The lever sits on the end of a swivel drive's shaft, strikes the end stops and points at a scale. Datum: the circlip's inner face, z toward the drive.

- Shaft: 19.95 mm, with seven flutes of radius 2.5 on a radius of 11.2, at 45° pitch; the eighth, 22.5° from the top toward +x, is missing when the arm points down. They run out beyond z = 15.
- A ball bearing's inner ring, 20 x 25.4 mm, begins at z = 18. The lever must keep it from creeping out, without clamping it or touching the outer ring.
- Buffers of 9.6 mm meet the lever from both sides at radius 38.3, z = 7. They press with 350 N standing and 800 N on landing.
- Round the hub, stops pass at radius 19.6. Their recess for the arm spans z = -0.6 to 17.
- The scale's marks begin at radius 44.2, on a face at z = 17.
- A magnet, 4 x 3 mm, trips switches that look at the outer face.
- 1,500 a year.

At 1,500 a year a flat part like this is milled from 6061 bar in two set-ups, and its toothed bore broached. The aluminium also leaves the magnet's field alone.

The arm is 15.3 mm thick, so the buffers land on it fully and 1.7 mm stay free to the scale. It tapers outward from the hub. The highest bending comes about halfway, some 14 mm inside the buffer: 800 x 14.3 / (15.3 x 11.3² / 6) = 35 MPa. The striking faces bulge with a 25 mm radius, 9.6 mm apart, and the tip ends in a pointer at radius 45.6, over the marks.

The hub is 35 mm across and passes inside the stops. A 24 mm boss carries on to z = 17.8, which is 0.2 mm short of the bearing's inner ring and too small to reach the outer one. There the bore opens to 20.4 mm, over the flutes' run-out. The missing tooth lets the lever go on one way only. The magnet's pocket lies at radius 40.5 in the outer face.

The part in CadQuery (millimetres):

```python
"""Stop lever, with z = 0 at the circlip. Names that end in _X count from the scale's face instead, which lies at z = 17."""

from math import cos, hypot, radians, sin, sqrt
import cadquery as cq

LEVER_X = -17
REAR_BEARING = (20, 37, 9)  # 61904
REAR_BEARING_X = 1
BEARING_FLOAT = 0.2


def polar(radius, angle):
    """A place at that angle from the top, toward +x."""
    return radius * sin(radians(angle)), radius * cos(radians(angle))


TEETH = 8  # one flute is left out, so that the lever goes on one way only
LEVER_TEETH = (19.95, 8.7, 2.5)
LEVER_TEETH_END_X, TEETH_PLAY = -2, 0.03
LEVER_HUB_D, LEVER_THICK, LEVER_BOSS_D = 35, 15.3, 24
LEVER_LENGTH = REAR_BEARING_X - BEARING_FLOAT - LEVER_X
LEVER_ROOT, LEVER_WAIST, LEVER_END = (7.4, 15), 32, 44.6
BELLY_AT, BELLY_HALF, BELLY_R = 38, 4.8, 25
POINTER_HALF, POINTER_R, LEVER_FILLET = 1.2, 45.6, 3.2
MAGNET_R, MAGNET_D, MAGNET_LENGTH = 40.5, 4, 3


def flute_places(teeth):
    return [polar(teeth[1] + teeth[2], (k + 0.5) * 360 / TEETH) for k in range(1, TEETH)]


def toothed_bore(teeth, play, length):
    """A hub's bore on the shaft's teeth, as a solid to cut away."""
    flutes = cq.Workplane("XY").pushPoints(flute_places(teeth)).circle(teeth[2] - play).extrude(length)
    return cq.Workplane("XY").circle(teeth[0] / 2 + play).extrude(length).cut(flutes)


def belly(r):
    """Half the lever's width at r along its striking faces."""
    return BELLY_HALF - BELLY_R + sqrt(BELLY_R**2 - (r - BELLY_AT) ** 2)


def at_hub_corner(edge):
    c = edge.Center()
    return abs(hypot(c.x, c.y) - LEVER_HUB_D / 2) < 0.01 and c.y < -1


arm = (
    cq.Workplane("XY")
    .moveTo(0, 0)
    .lineTo(LEVER_ROOT[0], -LEVER_ROOT[1])
    .lineTo(belly(LEVER_WAIST), -LEVER_WAIST)
    .threePointArc((BELLY_HALF, -BELLY_AT), (belly(LEVER_END), -LEVER_END))
    .lineTo(POINTER_HALF, -LEVER_END)
    .lineTo(0, -POINTER_R)
    .mirrorY()
    .extrude(LEVER_THICK)
)

lever = (
    cq.Workplane("XY")
    .circle(LEVER_HUB_D / 2)
    .extrude(LEVER_THICK)
    .union(arm)
    .edges("|Z")
    .filter(at_hub_corner)
    .fillet(LEVER_FILLET)
)

# ends just short of the bearing's inner ring
boss = cq.Workplane("XY").circle(LEVER_BOSS_D / 2).extrude(LEVER_LENGTH)
shaft_recess = (
    cq.Workplane("XY", origin=(0, 0, LEVER_LENGTH))
    .circle(REAR_BEARING[0] / 2 + 0.2)
    .extrude(-(LEVER_X + LEVER_LENGTH - LEVER_TEETH_END_X))
)
magnet_hole = cq.Workplane("XY").center(0, -MAGNET_R).circle(MAGNET_D / 2 + 0.05).extrude(MAGNET_LENGTH)

result = (
    lever.union(boss)
    .cut(toothed_bore(LEVER_TEETH, TEETH_PLAY, LEVER_LENGTH))
    .cut(shaft_recess)
    .cut(magnet_hole)
)
```
